Two amber marker lamps in the nose warn people that a robot is coming. This is the window in front of each lamp.

- The light is an amber LED module, 44 mm wide and 12 mm high. Take its middle as the datum.
- The window's back lies 3 mm ahead of the module.
- The nose panel will get a pocket to suit the outline you choose, with a step 2 mm wide all round to carry the edge. No screws should show.
- There is room for 50 mm to either side of the datum and 12 mm up and down.
- Left and right lamps mirror each other, but the store wants one part number.
- It faces sun, rain and the odd knock from a twig, at −5 to 60 °C.
- 300 a year, so a tool of its own is hard to justify.

A flat window needs no mould, so it is laser cut from 3 mm amber acrylic, which stands sun well.

With its corners rounded, the outline is about 75 mm long and 18 mm high. With the 2 mm glued edge taken off, the clear opening is still 14 mm high against the module's 12. At the ends the lens runs at least 7 mm past the module, so light spreads sideways.

Both ends slant, and the corners are rounded from 2.5 to 16 mm, with the largest at the upper inner corner.

A slanted outline would normally need a left and a right part. This one has two equal faces and no chamfer, so turning it over gives the other hand.

CAD program (CadQuery, mm):

```python
"""Lens of the left lamp, seen from ahead with y up. x = 0 is the robot's middle; the LED module's middle, the datum, lies at x = 80, y = 0."""

import cadquery as cq

LAMP = [(38, -9), (112, -9), (117, 9), (52, 9)]
LENS_T = 3

lens = cq.Workplane("XY").workplane(offset=-LENS_T / 2).polyline(LAMP).close().extrude(LENS_T)
for (x, y), r in zip(LAMP, (2.5, 5, 3, 16)):
    lens = lens.edges("|Z").edges(cq.selectors.NearestToPointSelector((x, y, 0))).fillet(r)

result = lens
```
